Design the bottom of the lamp's base. It carries the wiring and steadies a top-heavy lamp, so it should weigh at least 1.4 kg. Datum: centre of the underside, x across, y back, z up.

- Room: 327 mm between the side panels. Front to back it is 277 mm between the walls, and 274 mm at the screws. Panel flanges fill the corners beyond x = ±145, where they leave 273.4 mm front to back.
- M6 screws come in horizontally through the front and back walls at x = ±116, z = 14. Rivet tails beside them reach down to z = 10.6.
- On top: a terminal strip with M2.5 screws at (0, 66) and (0, 74), an M4 earth stud at (45, 45), and M5 clip studs at (±50, 82).
- Below: four 20 mm feet at (±143, ±118).

A 6.8 mm cable must not be able to slip into the gap at the walls. The lamp weighs 6.5 kg. Dry rooms, 1,000 a year.

Weight is wanted here, so the sheet is 2 mm galvanised steel, which makes about 1.6 kg and needs no further coating. The floor is 324 × 273 mm, leaving 1.5 mm at the side panels and 2 mm at the front and back walls, too little for a cable to enter.

All four edges are folded up. The side flanges are 20 mm high. The front and rear lips are 288 mm long, to pass between the panel flanges, and only 10 mm high, to stay under the rivet tails. At each screw a 22 mm wide tab rises to 25 mm, with an 8.7 mm hole for a pressed-in M6 nut. Notches at the lips' ends keep the folds apart.

The strip's two holes are tapped M2.5 in the sheet; the stud holes are plain. The blank is laser cut and deburred by hand.

CAD program (CadQuery, mm):

```python
"""Tray."""

import cadquery as cq

T = 1.5  # the aluminium sheet of the box around the tray
SIDES = (-1, 1)
CLINCH = {5: (6.4, 8.7, 2), 6: (8.7, 11, 4)}  # clinch nuts: hole, body, height
BOX_W = 330
BOX_D = 280
FLANGE = 20  # of side panels and tray
FOLD_GAP = 0.5
TRAY_PLAY = 0.5
TRAY_SCREW_X = 116
TRAY_SCREW_Z = 14
TRAY_T, TRAY_TAB_W, TRAY_TAB_H = 2, 22, 25  # heavy, to steady the lamp
TRAY_W, TRAY_D = BOX_W - 4 * T, BOX_D - 4 * T - 2 * TRAY_PLAY
TRAY_LIP_W, TRAY_LIP_H = 288, 10  # the tray's front and rear flanges, between the panels' flanges and under the rivets' tails
TRAY_SIDE_L = TRAY_D - 2 * FOLD_GAP
RELIEF = (TRAY_LIP_W / 2 + TRAY_T, TRAY_D / 2 - 2.5 * TRAY_T)  # the far corner of the notch at a lip's end
TRAY_SCREWS = [(s * TRAY_SCREW_X, TRAY_SCREW_Z) for s in SIDES]
STRIP_AT = (0, 70)
STRIP_PITCH = 8
STRIP_SCREW_D = 2.5
TRAY_EARTH_AT = (45, 45)
STUD_D = 4
CLIP_REACH = 12
CLIP_OUT = 50
CLIP_STUD_D = 5
STRIP_SCREWS = [(STRIP_AT[0], STRIP_AT[1] + s * STRIP_PITCH / 2) for s in SIDES]
CLIP_STUDS = [(STRIP_AT[0] + s * CLIP_OUT, STRIP_AT[1] + CLIP_REACH) for s in SIDES]


def channel(plane, width, height, t):
    """The section of a folded U, standing on y = 0 and open upward; the inside radius is t."""
    x = width / 2
    return (
        cq.Workplane(plane)
        .moveTo(-x, height)
        .lineTo(-x, 2 * t)
        .tangentArcPoint((2 * t, -2 * t), relative=True)
        .lineTo(x - 2 * t, 0)
        .tangentArcPoint((2 * t, 2 * t), relative=True)
        .lineTo(x, height)
        .lineTo(x - t, height)
        .lineTo(x - t, 2 * t)
        .tangentArcPoint((-t, -t), relative=True)
        .lineTo(-x + 2 * t, t)
        .tangentArcPoint((-t, t), relative=True)
        .lineTo(-x + t, height)
        .close()
    )


sides = channel("XZ", TRAY_W, FLANGE, TRAY_T).extrude(TRAY_SIDE_L / 2, both=True)
lips = channel("YZ", TRAY_D, TRAY_LIP_H, TRAY_T).extrude(TRAY_LIP_W / 2, both=True)
tab = channel("YZ", TRAY_D, TRAY_TAB_H, TRAY_T).extrude(TRAY_TAB_W / 2, both=True)

relief = (
    cq.Workplane("XY")
    .pushPoints([(0, s * (TRAY_D / 2 + RELIEF[1]) / 2) for s in SIDES])
    .rect(2 * RELIEF[0], TRAY_D / 2 - RELIEF[1])
    .extrude(TRAY_T)
)
tray = sides.cut(relief).union(lips)
for x, z in TRAY_SCREWS:
    tray = tray.union(tab.translate((x, 0, 0)))

tray = tray.cut(
    cq.Workplane("XZ").pushPoints(TRAY_SCREWS).circle(CLINCH[6][0] / 2).extrude(TRAY_D, both=True)
)
for d, places in ((STUD_D, [TRAY_EARTH_AT]), (CLIP_STUD_D, CLIP_STUDS), (STRIP_SCREW_D, STRIP_SCREWS)):
    tray = tray.cut(cq.Workplane("XY").pushPoints(places).circle(d / 2).extrude(TRAY_T))

result = tray
```
